Please draw the plate under the battery bay of a mobile robot. Datum: the robot's middle, on the wheel axle; x sideways, y to the rear, in mm.

A 31 kg battery, 250 wide, slides in over the plate from the rear and rests from y 110 to 445. A clamp behind it is held from above by two M5 at (±60, 464). Two walls, centred on x ±217, stand on the plate from y 185 back; ahead of that they reach below it. Frames are welded to its edges at x ±353 and y 475.5. The skin's rear corners slant 35° from a face 409 wide, inside radius 68.

Casters bolt on from below at (±290, 337), four M8 each on 60 × 60, with no access from above. Each bears up to 150 kg and trails by 25. Over each, along y 337, a rib 5 thick and 26 high is welded to the plate and the wall, and runs out to x ±325. A contact block hangs on M5 screws at (±155, 400). Cables pass in 40 mm grommets at (±170, 330). Per year: 25.

The battery weighs 304 N. Even as a single load midway between the walls, 434 mm apart, it gives 304 × 434 / 4 = 33,000 N mm on a 290 × 5 mm section, or 27 MPa. The casters ask more. With its wheel trailing outward, one pushes up with 1,470 N at 98 mm from the middle of its wall, which gives 144,000 N mm. A bare strip of plate as wide as the caster's own, 82 mm, would see 420 MPa and yield; with the rib welded on, it sees 112 MPa. So 5 mm S235 does, but only with its two ribs. It is laser-cut and coated with the chassis.

The front edge is at y 185, where the walls step up onto the plate. The battery's foremost 75 mm overhang it, but its centre lies well behind the edge. No nut or screw head stands up in the battery's path.

The clamp's two holes are tapped M5 straight into the plate, which gives six turns of thread. The casters get 10.5 mm holes for weld nuts, as nobody can reach above them later. The contact block has 5.5 mm clearance holes outside the battery's width, so its screw heads stand clear of the pack. The outer edges are broken by 0.3.

CAD program (FreeCAD, mm):

```python
"""Rear floor. z runs up from the ground, not from the wheel axle."""

import math
import FreeCAD as App
import Part
from FreeCAD import Vector

CLEAR = {2: 2.4, 2.5: 2.9, 3: 3.4, 4: 4.5, 5: 5.5, 6: 6.6, 8: 9, 10: 11, 12: 13.5}
WELD_NUT = {5: (10, 4, 7, 0.7), 8: (14, 6.5, 10.5, 0.9)}  # DIN 929: across flats, height, hole for its centring collar, height of that
WELD_HOLE = {m: sizes[2] for m, sizes in WELD_NUT.items()}
BREAK = 0.3  # on the cut edges that a hand meets
HALF_W = 360
HALF_L = 482.5
NOSE, CORNER_ANGLE, CORNER_R = 205, 35, 70  # half width of the front face, slant and radius of the corners
FLANK = HALF_L - (HALF_W - NOSE) * math.tan(math.radians(CORNER_ANGLE))
SKIN = 2
PLATE = 5
FLOOR_Z = 128
BAY = 185
CASTER_AT = {-1: (275, -347), 1: (290, 337)}  # front (-1) and rear (1)
CASTER_HOLES = (60, 60)
CONTACTS_Y = 400
CONTACTS_PITCH = 310
REAR_HOLE = (170, 330)
BATTERY_END = 445
CABLE_HOLE = 40
SIDES = (1, -1)


def grid_of(x, y, z=0):
    return [Vector(i * x / 2, j * y / 2, z) for i in SIDES for j in SIDES]


def drilled(part, places, d, depth):
    return part.cut([Part.makeCylinder(d / 2, depth, at) for at in places])


def break_outline(part, *ends):
    """Chamfers a flat piece's outline on its first (0) or last (-1) face along z."""
    faces = sorted(part.Faces, key=lambda f: f.CenterOfMass.z)
    return part.makeChamfer(BREAK, [edge for end in ends for edge in faces[end].OuterWire.Edges])


def plan(inset=0):
    """The octagon of base and cabinet, drawn in by `inset`."""
    front, side = inset * math.tan(math.radians(CORNER_ANGLE / 2)), inset * math.tan(math.radians(45 - CORNER_ANGLE / 2))
    quarter = [(NOSE - front, HALF_L - inset), (HALF_W - inset, FLANK - side)]
    half = [(x, -y) for x, y in quarter] + quarter[::-1]
    points = [Vector(k * x, k * y, 0) for k in SIDES for x, y in half]
    return Part.Face(Part.makePolygon(points + points[:1]))


def casters(end):
    x, y = CASTER_AT[end]
    return [Vector(side * x, y, FLOOR_Z) for side in SIDES]


def caster_screws(end):
    return [at + hole for at in casters(end) for hole in grid_of(*CASTER_HOLES)]


def under_screws(y, pitch):
    return [Vector(side * pitch / 2, y, FLOOR_Z) for side in SIDES]


CONTACT_SCREWS = under_screws(CONTACTS_Y, CONTACTS_PITCH)
CLAMP_SCREWS = under_screws(BATTERY_END + 19, 120)


def floor(end):
    inset = SKIN + PLATE
    part = plan(inset).translated(Vector(0, 0, FLOOR_Z)).extrude(Vector(0, 0, PLATE))
    upright = [e for e in part.Edges if abs(e.CenterOfMass.z - FLOOR_Z - PLATE / 2) < 0.1]
    part = part.makeFillet(CORNER_R - inset, upright)
    part = part.cut(Part.makeBox(800, BAY + 500, 800, Vector(-400, min(end * BAY, -end * 500), -400)))
    part = drilled(part, caster_screws(end), WELD_HOLE[8], PLATE)
    return break_outline(part, 0, -1)


REAR_HOLES = under_screws(REAR_HOLE[1], 2 * REAR_HOLE[0])


def make_rear_floor():
    part = floor(1)
    part = drilled(part, CLAMP_SCREWS, 5, PLATE)
    part = drilled(part, CONTACT_SCREWS, CLEAR[5], PLATE)
    return drilled(part, REAR_HOLES, CABLE_HOLE, PLATE)


result = make_rear_floor()
Part.show(result)
```
